- 1,200 a year, four to a machine.
- Purpose: last stop for a machine slide, if its ball nut overruns the end of travel.
- Seat: a 44 mm bore in a flat iron face, which is the datum. A bearing lies 7.8 mm deep in the bore. The face is at least 53 mm across.
- A 32 mm ball screw turns in the middle and must not be touched.
- The nut's flat end, at least 48 mm across with a 32.4 mm bore, arrives square. On one end, screw heads 8 mm high stand in a ring and leave 52 mm free inside. Travel ends when it is 22 mm from the datum.
- Worst case: 340 kg at 0.4 m/s, drive off.
- It must stay in place without screws or glue.
- Way oil and coolant mist.

Oil rules out natural rubber, so the ring is moulded in NBR. It stands 22 mm out of the face and is 49 mm across at its foot, inside the screw heads. The hole is 35 mm at its narrowest, 1.5 mm clear of the screw all round.

A 6 mm spigot goes into the bore and stops short of the bearing. A smooth spigot tight enough to hold would be hard to push in. This one is 44.1 mm, with twelve small ribs that reach 45.6 mm; only the ribs are squeezed hard, and chamfers lead them in.

The mould parts at the shoulder. The outside narrows by 1 degree from there, and the hole widens toward the free end, so the ring comes out easily.

The slide brings 0.5 x 340 x 0.4² = 27 J, the screw and its motor's rotor, turning 40 times a second, at least as much again, into about 20 cm³ of rubber. That is a deep squeeze, so the stop must be tested, with the motor coupled.

The 1.5 mm round the screw holds only at rest. Rubber keeps its volume: squeezed to two thirds of its height, the 6.5 mm wall fills the 10 mm between the screw and the screw heads. Ordinary rubber is squeezed that far by some 10 J, and over 50 J come. So unless the test shows otherwise, the rubber touches the turning screw in the worst case, and that need is missed. The stop must then move beside the screw, where rubber has room to bulge.

CAD program (OpenSCAD, mm):

```openscad
// Buffer. Its shoulder lies on z = 0, and a ribbed spigot holds it in the bore

$fn = 96;
eps = 0.01;

DRAFT = 1;
SCREW_D = 32;
BUFFER_D = 49;
BUFFER_LENGTH = 22;
BUFFER_SPIGOT = 44;
BUFFER_NECK = 6;
BUFFER_RIBS = 12;
BUFFER_RIB = 4;
BUFFER_CREST = 45.6;
BUFFER_ROUND = 1.5;
CHAMFER = 1;

// How far a drafted wall leans over its height.
function lean(height, angle = DRAFT) = abs(height) * tan(angle);

// The arc that rounds corner p between a and b, on a counterclockwise outline.
function rounded(a, p, b, r) =
    let (
        u = (p - a) / norm(p - a),
        v = (b - p) / norm(b - p),
        turn = acos(u * v),
        centre = p - u * r * tan(turn / 2) + r * [-u.y, u.x],
        start = atan2(u.y, u.x) - 90,
        steps = ceil($fn * turn / 360)
    )
    [for (i = [0:steps]) centre + r * [cos(start + turn * i / steps), sin(start + turn * i / steps)]];

// Radius and z of one step of a profile, with a chamfer at its low end.
function rim(d, z0, z1, start) = [[d / 2 - start, z0], [d / 2, z0 + start], [d / 2, z1]];

shoulder = [BUFFER_D / 2, 0];
outer_top = [BUFFER_D / 2 - lean(BUFFER_LENGTH), BUFFER_LENGTH];
inner_top = [SCREW_D / 2 + 2, BUFFER_LENGTH];
inner_bottom = [SCREW_D / 2 + 1.5, -BUFFER_NECK];

module body() {
    rotate_extrude()
        polygon(concat(
            rim(BUFFER_SPIGOT + 0.1, -BUFFER_NECK, 0, CHAMFER),
            [shoulder],
            rounded(shoulder, outer_top, inner_top, BUFFER_ROUND),
            rounded(outer_top, inner_top, inner_bottom, BUFFER_ROUND),
            [inner_bottom]
        ));
}

module rib() {
    z0 = 1.5 - BUFFER_NECK;
    rotate_extrude()
        polygon(concat([[0, z0]], rim(BUFFER_RIB, z0, eps, CHAMFER), [[0, eps]]));
}

union() {
    body();
    for (i = [0:BUFFER_RIBS - 1])
        rotate([0, 0, i * 360 / BUFFER_RIBS])
            translate([(BUFFER_CREST - BUFFER_RIB) / 2, 0, 0])
                rib();
}
```
